A mobile robot has an aluminium rail sticking out behind it at ankle height. Its sawn end, 50 x 25 mm, is open and sharp, and is the first thing to touch a wall or a leg when the robot reverses. Please design the piece that covers it.

The rail end has two M6 threads, 25 mm apart on the centreline of the long side, tapped 16 mm deep. Use button screws with heads 10.5 mm across and 3.3 mm high, over washers 12 mm across and 1.6 mm thick. No metal may reach whatever the piece touches. It must not stand out past the rail's sides, and may add up to 25 mm to its length.

Knocks are light and indoors. It should be easy to see. We need 50 a year.

At 50 a year a mould does not pay, and the piece should be softer than the rail, so it is printed in PA12 powder and dyed orange.

The block measures 48 x 23 x 18 mm, which keeps it 1 mm inside the rail's outline all round, so a small misfit never pushes it past the rail's sides. It also leaves a 1 mm border of the sawn end bare, whose sharp edge would scrape a leg that brushes past the side. The rail's designer is therefore asked for a 0.5 mm chamfer all round the outline of that end, slot mouths included, filed before the cap goes on. It takes up only the outer half of the border, so the cap still sits on flat metal. Each screw sits at the bottom of a 12.8 mm well, wide enough for the 12 mm washer. The floor under it is 4 mm thick, and the washer spreads the clamping force over the nylon. Washer and head end 8.9 mm above the rail, 9 mm below the cap's outer end, so only nylon can touch a wall.

The outer face is sunk 2 mm inside a 2 mm rim. The upright edges are rounded to 0.8 mm. An M6x16 screw reaches 10.4 mm into the rail.

The part in FreeCAD (millimetres):

```python
"""Tail cap."""

import FreeCAD as App
import Part
from FreeCAD import Vector

CELL = 25
CLEAR = {2: 2.2, 2.5: 2.7, 3: 3.4, 5: 5.5, 6: 6.6}  # clearance holes by thread
CAP = (48, 23, 18)
CAP_RIM, CAP_RECESS, CAP_FLOOR, CAP_WELL = 2, 2, 4, 12.8


def cells(count):
    return [(k - (count - 1) / 2) * CELL for k in range(count)]


def discs(points, d, length, z=0):
    return [Part.makeCylinder(d / 2, length, Vector(x, y, z)) for x, y in points]


(width, height, length), holes = CAP, [(x, 0) for x in cells(2)]
cap = Part.makeBox(width, height, length, Vector(-width / 2, -height / 2, 0))
cap = cap.makeFillet(0.8, [e for e in cap.Edges if e.BoundBox.ZLength > length / 2])

recess = Part.makeBox(
    width - 2 * CAP_RIM,
    height - 2 * CAP_RIM,
    CAP_RECESS,
    Vector(-width / 2 + CAP_RIM, -height / 2 + CAP_RIM, length - CAP_RECESS),
)
cap = cap.cut(recess)
for well in discs(holes, CAP_WELL, length, CAP_FLOOR):
    cap = cap.cut(well)
for hole in discs(holes, CLEAR[6], length):
    cap = cap.cut(hole)

result = cap.removeSplitter()
Part.show(result)
```
